We need the face plate of a hollow toy head. It is printed with eyes later, and it shuts in a magnet. Datum: the middle of the head's lower edge, in the plane where plate and head meet.

1. Head outline, joined by tangents: radius 9 mm at (±20, 9), 11.2 mm at (±21, 20.6), a 60 mm crown arc, 3 mm at (±10.2, 31), and a 10 mm hollow at (0, 40). The head's wall is 1.4 mm.
2. Six hollow posts inside the head end 8.35 mm behind the plane, at (±6.5, 19), (±14, 10.5) and (±19.5, 20.5). Their bore is 2 mm.
3. A magnet slot opens in the plane, 8.4 mm wide, from 2.2 to 7.6 mm up, with 0.8 mm walls. The magnet's near edge is 4.45 mm behind the plane and must stay put.
4. A thumb may press the face with 100 N.
5. The joint is permanent and keeps saliva out. For an ultrasonic weld, the head has ridges 0.3 mm high on the tops of its wall, its posts and the slot's walls. A rebate 0.25 mm square, round the outer edge of the wall's top, takes the flash.
6. Yearly need: 30,000.

A flat ABS moulding, 1.4 mm thick, gives the printer a plain face. It laps the head's whole wall, so the seam shows only as a hairline on the side.

Behind the plate a lip, 1 mm high and 0.7 mm thick, enters the head with 0.15 mm of clearance and centres the plate for ultrasonic welding. The lip is cut away at the magnet slot, whose walls are welded straight to the plate.

Six hollow posts, 8.35 mm long, meet those in the head and carry a thumb's press through to the back. Their walls are 0.95 mm at the root, two thirds of the plate, to keep sink marks small; faint ones may still show in the face.

A seventh post, 4.05 mm long, reaches into the slot at 4.9 mm up. It stops 0.4 mm short of the magnet, which traps it without holding the weld open. A fine groove, 0.2 mm deep, follows the outline on the front.

The part in CadQuery (millimetres):

```python
"""Head cover. The face. A post goes down the chamber and traps the magnet."""

import math
import cadquery as cq

WALL = 1.4  # round the tub, which is the rest of the head
FACE_WALL = 1.4  # this plate, and the back of the head
RIB = 0.95  # a post's wall at its root: two thirds of the face that it stands on, against sink marks
POST_BORE = 2  # hollow posts keep the flat sides under 30 MPa of tension when a thumb presses with 100 N
DRAFT = 0.5  # on posts
EDGE_R = 1.2  # round the flat sides
ROOT_R = 0.3  # at posts
LEAD_IN = 0.3
GROOVE_IN, GROOVE_W, GROOVE_H = 1.4, 0.6, 0.2  # the fine groove round the face
MAGNET_D = 8
NECK_MAGNET_T = 5  # the magnet in the head, which holds the head to the neck
SKIN = 0.9  # the plastic between the socket in the head's underside and the magnet
STACK_PLAY = 0.3  # so that no magnet holds a weld open
SLOT_PLAY = 0.4  # at the mouth of a magnet's slot; the draft leaves about half of it at the magnet
SLOT_R = 0.4  # in its corners
CHAMBER_WALL = 0.8  # round that slot, at the seam
PEG_H = 0.7
NECK_SOCKET_H = PEG_H + 0.6  # the depth of that socket, which clears the peg on the neck
LIP_T, LIP_H = 0.7, 1
SEAM_FIT = 0.15  # a side
STEP_DRAFT = 2


def lean(height, draft=DRAFT):
    """How far a drafted wall leans over that height."""
    return height * math.tan(math.radians(draft))


def bridge(a, b, radius):
    """The circle of that radius which holds circles a and b and touches both."""
    (x0, y0, r0), (x1, y1, r1) = a, b
    span, u, v = math.hypot(x1 - x0, y1 - y0), radius - r0, radius - r1
    way = math.atan2(y1 - y0, x1 - x0) + math.acos((span**2 + u**2 - v**2) / (2 * span * u))
    return x0 + u * math.cos(way), y0 + u * math.sin(way), radius


BLOCK_T = 19.5
POST_H = BLOCK_T / 2 - FACE_WALL  # tub and cover each carry half of a post, which keeps the cores short and the roots thin
JAW = (20, 9, 9)
TEMPLE = (21, 20.6, 11.2)
BROW = (10.2, 31, 3)
CROWN = bridge(TEMPLE, BROW, 60)
DIP = (0, 40, -10)
HEAD_SIDE = [JAW, TEMPLE, CROWN, BROW]
HEAD = [*HEAD_SIDE, DIP, *[(-x, y, r) for x, y, r in reversed(HEAD_SIDE)]]
HEAD_POSTS = [(side * x, y) for x, y in ((6.5, 19), (14, 10.5), (19.5, 20.5)) for side in (-1, 1)]
HEAD_SLOT = BLOCK_T / 2 - FACE_WALL  # from the seam down to the magnet's axis
HEAD_SKIN = NECK_SOCKET_H + SKIN  # from the underside to the magnet's slot


def outline(circles, inset=0, z=0):
    """The tangents and arcs round the circles, set in by inset, at height z."""
    runs = []
    for (x0, y0, r0), (x1, y1, r1) in zip(circles, circles[1:] + circles[:1]):
        slant = round((r0 - r1) / math.hypot(x1 - x0, y1 - y0), 12)
        way = math.atan2(y1 - y0, x1 - x0) - math.acos(slant)
        u, v = math.cos(way), math.sin(way)
        start = (x0 + u * (r0 - inset), y0 + v * (r0 - inset))
        end = (x1 + u * (r1 - inset), y1 + v * (r1 - inset))
        runs.append((start, end, abs(slant) < 1))
    path = cq.Workplane("XY", origin=(0, 0, z)).moveTo(*runs[0][0])
    for (_, end, straight), following in zip(runs, runs[1:] + runs[:1]):
        if straight:
            path = path.lineTo(*end)
        path = path.tangentArcPoint(following[0], relative=False)
    return path.close()


def loft(*sections):
    """The solid with straight flanks through those outlines."""
    return cq.Workplane(obj=cq.Solid.makeLoft([section.val() for section in sections], True))


def groove(circles, z):
    """The room of the fine groove in the flat side at z."""
    foot, tip = GROOVE_W / 2, GROOVE_W / 2 - GROOVE_H
    outer = loft(outline(circles, GROOVE_IN - foot, z), outline(circles, GROOVE_IN - tip, z - GROOVE_H))
    inner = loft(outline(circles, GROOVE_IN + foot, z), outline(circles, GROOVE_IN + tip, z - GROOVE_H))
    return outer.cut(inner)


def lip(circles, wall):
    """The step under the seam, which goes inside a wall of that thickness, with a lead-in, cored out to a lip."""
    foot = wall + SEAM_FIT
    neck = foot + lean(LIP_H - LEAD_IN, STEP_DRAFT)
    inside = foot + LIP_T
    spigot = loft(
        outline(circles, foot, 0),
        outline(circles, neck, -LIP_H + LEAD_IN),
        outline(circles, neck + LEAD_IN, -LIP_H),
    )
    core = loft(outline(circles, inside, 0), outline(circles, inside - lean(LIP_H, STEP_DRAFT), -LIP_H))
    return spigot.cut(core)


def post(bore, tall, thick=RIB):
    """A hollow post that hangs from z = 0, with a rounded root."""
    inner, outer = bore / 2, bore / 2 + thick
    mouth, rim = inner + lean(tall), outer - lean(tall)
    points = [
        (inner, 0),
        (inner - 2 * ROOT_R, 0),
        (inner - 2 * ROOT_R, ROOT_R),
        (outer + 2 * ROOT_R, ROOT_R),
        (outer + 2 * ROOT_R, 0),
        (outer, 0),
        (rim, -tall),
        (mouth, -tall),
        (inner, 0),
    ]
    roots = cq.selectors.BoxSelector((inner - ROOT_R, -1e-3, -1), (outer + ROOT_R, 1e-3, 1))
    wall = cq.Sketch().polygon(points).vertices(roots).fillet(ROOT_R)
    return cq.Workplane("XZ").placeSketch(wall).revolve(360, (0, 0, 0), (0, 1, 0))


def slot(far, inset, z):
    """The outline of a chamber whose magnet reaches far behind a joint face at y = 0, set in by inset; its mirror image lies outside the block."""
    width, length = MAGNET_D + SLOT_PLAY - 2 * SLOT_R, 2 * (far + SLOT_PLAY - SLOT_R)
    return cq.Workplane("XY", origin=(0, 0, z)).rect(width, length).offset2D(SLOT_R - inset)


def lip_gap(far, thick=CHAMBER_WALL):
    """The room in which a lip gives way to a chamber."""
    room = thick + SEAM_FIT
    return loft(slot(far, -room, 0), slot(far, -room - lean(2 * LIP_H, STEP_DRAFT), -2 * LIP_H))


far = HEAD_SKIN + NECK_MAGNET_T

# A flat cover that laps the whole of its tub's wall; its seam is on z = 0 and its outer face on top
part = (
    outline(HEAD)
    .extrude(FACE_WALL, taper=STEP_DRAFT)
    .faces(">Z")
    .edges()
    .fillet(EDGE_R)
    .cut(groove(HEAD, FACE_WALL))
    .union(lip(HEAD, WALL))
    .cut(lip_gap(far))
)
for x, y in HEAD_POSTS:
    part = part.union(post(POST_BORE, POST_H).translate((x, y, 0)))

magnet_post = post(POST_BORE, HEAD_SLOT - MAGNET_D / 2 - STACK_PLAY)
part = part.union(magnet_post.translate((0, (HEAD_SKIN + far + SLOT_PLAY) / 2, 0)))

result = part
```
